- The moving closure of a vacuum valve; it carries the main seal.
- Datum: axis, z = 0 at the face that meets the seat; the drive side is −z.
- Seat: flat aluminium, from a 25 mm port out to 38 mm. Metal must meet metal.
- Seal: FKM O-ring 26 × 2.5, which must stay in place when the valve opens and trap no gas.
- Bellows: 316L, 28 outside and 21 inside, three 0.05 mm plies; its rim is laser welded at z = −4.5, from outside.
- Stem: M6 stud 10 mm long, its shoulder at z = −15.5; pulls with up to 1,180 N.
- Stop sleeve: bears at z = −4.5, with a 10.1 mm socket 13 mm deep.
- Whole unit enters through a 38 mm opening, and is screwed on from the seal's side.
- Vacuum to 10⁻⁸ mbar, 150 °C.
- 5,000 yearly.

The bellows is 316L and the joint must be vacuum tight, so the plate is 316L too, turned from bar and passivated.

It is 33.8 mm across. A dovetail groove grips the O-ring; at 1.95 mm deep it squeezes the 2.5 mm cord by 22% when the plate lands. The lips are rounded 0.25 mm. A notch 1.5 mm wide cuts both lips and vents the groove, but stops 0.35 mm above the floor, where the ring seals.

On the back, a 0.3 mm lip of the bellows' own diameter has a 1 mm groove behind it. Thin lip and thin plies melt alike, and little heat runs into the plate.

The 10 mm hub fits the sleeve's socket. Its M6 thread is blind, so the stem side stays sealed from the vacuum and no thread is trapped there. Two blind 3 mm holes, 18 mm apart in the front, take a pin spanner.

The model, in FreeCAD:

```python
"""Plate."""

import math
import FreeCAD as App
import Part
from FreeCAD import Vector


def tan(degrees):
    return math.tan(math.radians(degrees))


BREAK = 0.3  # on turned edges
BELLOWS_OD = 28
LIP_T, LIP_GROOVE_D, LIP_GROOVE_W = 0.3, BELLOWS_OD - 2, 1
LIP_H = LIP_GROOVE_W + LIP_T
PLATE_D, PLATE_T, HUB_D, HUB_L = 33.8, 3.2, 10, 15.5
HUB_TAP, HUB_DRILL = 11.5, 13.1  # blind, on the air side
SPANNER_D, SPANNER_H, SPANNER_PITCH = 3, 2, 18  # two blind holes for a face pin spanner
DOVETAIL_W, DOVETAIL_H, DOVETAIL_ROOT_H = 2.3, 1.95, 0.5  # throat and depth: the plate O-ring is squeezed 22%
DOVETAIL_ANGLE, DOVETAIL_R = 60, 0.25  # flanks, and their rounded lips
NOTCH_W, NOTCH_L, NOTCH_H = 1.5, 7, 1.6  # through both lips and short of the floor: vents the groove, and takes a pick
STUD_D = 6
PLATE_RING = (26, 2.5)
SEAL_R = sum(PLATE_RING) / 2
TAP_DRILL = {2: 1.6, 3: 2.5, 4: 3.3, 6: 5}
SPANNER_HOLES = [(side * SPANNER_PITCH / 2, 0) for side in (-1, 1)]
PLATE_BACK = [(HUB_D / 2 - BREAK, -HUB_L), (HUB_D / 2, BREAK - HUB_L), (HUB_D / 2, -PLATE_T - LIP_H), (BELLOWS_OD / 2, -PLATE_T - LIP_H),
              (BELLOWS_OD / 2, -PLATE_T), (PLATE_D / 2 - BREAK, -PLATE_T), (PLATE_D / 2, BREAK - PLATE_T), (PLATE_D / 2, 0)]
FLANK_TIP = DOVETAIL_W / 2 + DOVETAIL_R - DOVETAIL_R / tan(DOVETAIL_ANGLE / 2)
FLANK_ROOT = FLANK_TIP + (DOVETAIL_H - DOVETAIL_ROOT_H) / tan(DOVETAIL_ANGLE)
FLANK = [(FLANK_TIP, 0), (FLANK_ROOT, DOVETAIL_ROOT_H - DOVETAIL_H), (FLANK_ROOT, -DOVETAIL_H)]
DOVETAIL = [(SEAL_R - r, z) for r, z in FLANK] + [(SEAL_R + r, z) for r, z in FLANK[::-1]]
DOWN = Vector(0, 0, -1)


def revolved(outline):
    """The ring that a closed outline of (r, z) points sweeps around the z axis."""
    points = [Vector(r, 0, z) for r, z in outline]
    face = Part.Face(Part.makePolygon(points + points[:1]))
    return face.revolve(Vector(0, 0, 0), Vector(0, 0, 1), 360)


def turned(contour):
    """The solid between a contour and the z axis."""
    return revolved([(0, contour[0][1]), *contour, (0, contour[-1][1])])


def tube(outer, inner, length):
    return Part.makeCylinder(outer / 2, length).cut(Part.makeCylinder(inner / 2, length))


def slot(length, width, height):
    """A slot along y, centred on the origin, down from z = 0."""
    r, y = width / 2, (length - width) / 2
    outline = Part.Wire([
        Part.LineSegment(Vector(r, -y, 0), Vector(r, y, 0)).toShape(),
        Part.Arc(Vector(r, y, 0), Vector(0, y + r, 0), Vector(-r, y, 0)).toShape(),
        Part.LineSegment(Vector(-r, y, 0), Vector(-r, -y, 0)).toShape(),
        Part.Arc(Vector(-r, -y, 0), Vector(0, -y - r, 0), Vector(r, -y, 0)).toShape(),
    ])
    return Part.Face(outline).extrude(Vector(0, 0, -height))


def drilled(d, depth, thread=None, thread_depth=None):
    """The room of a blind hole down from z = 0, with the drill's 140 degree point."""
    hole = Part.makeCylinder(d / 2, depth, Vector(0, 0, 0), DOWN)
    hole = hole.fuse(Part.makeCone(d / 2, 0, d / 2 * tan(20), Vector(0, 0, -depth), DOWN))
    if thread:
        hole = hole.fuse(Part.makeCylinder(thread / 2, thread_depth, Vector(0, 0, 0), DOWN))
    return hole.removeSplitter()


def tapped(thread, thread_depth, depth):
    return drilled(TAP_DRILL[thread], depth, thread, thread_depth)


plate = turned(PLATE_BACK)
plate = plate.makeChamfer(BREAK, [e for e in plate.Edges if abs(e.CenterOfMass.z) < 1e-4])

lip_groove = tube(PLATE_D, LIP_GROOVE_D, LIP_GROOVE_W)
plate = plate.cut(lip_groove.translated(Vector(0, 0, -PLATE_T - LIP_GROOVE_W))).removeSplitter()

plate = plate.cut(revolved(DOVETAIL)).removeSplitter()
top_edges = [e for e in plate.Edges if abs(e.CenterOfMass.z) < 1e-4]
lips = sorted(top_edges, key=lambda e: e.Length)[:2]
plate = plate.makeFillet(DOVETAIL_R, lips)

notch = slot(NOTCH_L, NOTCH_W, NOTCH_H)
plate = plate.cut(notch.translated(Vector(0, SEAL_R, 0))).removeSplitter()

for x, y in SPANNER_HOLES:
    plate = plate.cut(drilled(SPANNER_D, SPANNER_H).translated(Vector(x, y, 0)))

stud_hole = tapped(STUD_D, HUB_TAP, HUB_DRILL)
stud_hole.Placement = App.Placement(Vector(0, 0, -HUB_L), App.Rotation(Vector(1, 0, 0), 180))
plate = plate.cut(stud_hole).removeSplitter()

result = plate
Part.show(result)
```
